A screw jack that tilts a glass lifter swings between two brackets, and this part is the base that joins one bracket's upright ear to the mast. The mast offers a flat seat 52 mm wide and 168 mm high with four M10 threads at 15 mm either side and 66 mm above and below its centre; the ear is 9.5 mm thick and 96 mm high at its root, stands with its middle 18.7 mm inboard of that centre, and holds the pivot 87 mm in front of the seat. Each bracket takes 3 kN in normal lifting and 5 kN if the drive runs onto its stop, directed 45 degrees down and toward the mast, or 1.6 kN the opposite way; it lives outdoors, and the yearly need is 160.

The main load presses the base onto its seat while it pulls down, which puts 5 kN x 0.71 / 4 = 0.9 kN of shear on each screw. It acts 87 mm in front of the seat, so it also tips the base about the ear's lower end and pulls the upper screws with 5 kN x 0.71 x (87 - 48) / (66 + 48) = 1.2 kN. The opposite load pulls the lower ones with 1.6 kN x 0.71 x (87 + 48) / (66 + 48) = 1.3 kN. The inboard screw, almost in line with the ear, takes all of this, at most about 1.5 kN, which is little for an M10. Over the 18 mm from ear to screw it bends half the plate's width with 27 N m, or about 90 MPa, against a yield of 355 MPa. A flat plate is enough. It is laser-cut from 7.94 mm S355, which welds to the ear.

The plate is 56 mm wide and 168 mm high. The ear's root ends 48 mm from the middle and the four 11 mm holes lie at 66 mm, so the screw heads stay clear of the ear and its weld. Inboard of the ear 4.5 mm of plate remains for a fillet.

On the outboard side the middle is waisted by 18 mm, to 38 mm, where neither ear nor screws need metal. Radii of 20 and 30 mm lead into the waist, so it has no sharp notch.

The part in build123d (millimetres):

```python
"""Bracket foot, laid flat: the origin is the seat's centre, x runs outboard, y up the mast and z away from the seat."""

from build123d import *

T8 = 7.94
CLEAR = {3: 3.4, 4: 4.5, 5: 5.5, 6: 6.6, 8: 9, 10: 11, 16: 17}
SEAT_H = 168
BRACKET_W = 56
BRACKET_WAIST = 18
BRACKET_ROOT = 96
BRACKET_HOLES = [(x, z) for x in (-15, 15) for z in (-66, 66)]
CUT = Mode.SUBTRACT


def outline(corners, plane=Plane.XY):
    """A sketch through corners (x, y), or (x, y, radius) where one is rounded."""
    if sum(a[0] * b[1] - b[0] * a[1] for a, b in zip(corners, [*corners[1:], corners[0]])) < 0:
        corners = corners[::-1]
    with BuildSketch(plane) as sketch:
        Polygon(*[c[:2] for c in corners], align=None)
        for x, y, radius in (c for c in corners if len(c) == 3):
            fillet(sketch.vertices().sort_by_distance((x, y, 0))[0], radius)
    return sketch.sketch


def holes(points, d, z0, z1, plane=Plane.XY, mode=CUT):
    with BuildSketch(plane.offset(z0)) as sketch:
        with Locations(*points):
            Circle(d / 2)
    extrude(sketch.sketch, z1 - z0, mode=mode)


w, h, root = BRACKET_W / 2, SEAT_H / 2, BRACKET_ROOT / 2
with BuildPart() as part:
    extrude(outline([(-w, -h, 4), (w, -h, 4), (w, -root - 6, 20), (w - BRACKET_WAIST, -root / 2, 30), (w - BRACKET_WAIST, root / 2, 30),
                     (w, root + 6, 20), (w, h, 4), (-w, h, 4)]), T8)
    holes(BRACKET_HOLES, CLEAR[10], 0, T8)

result = part.part
```
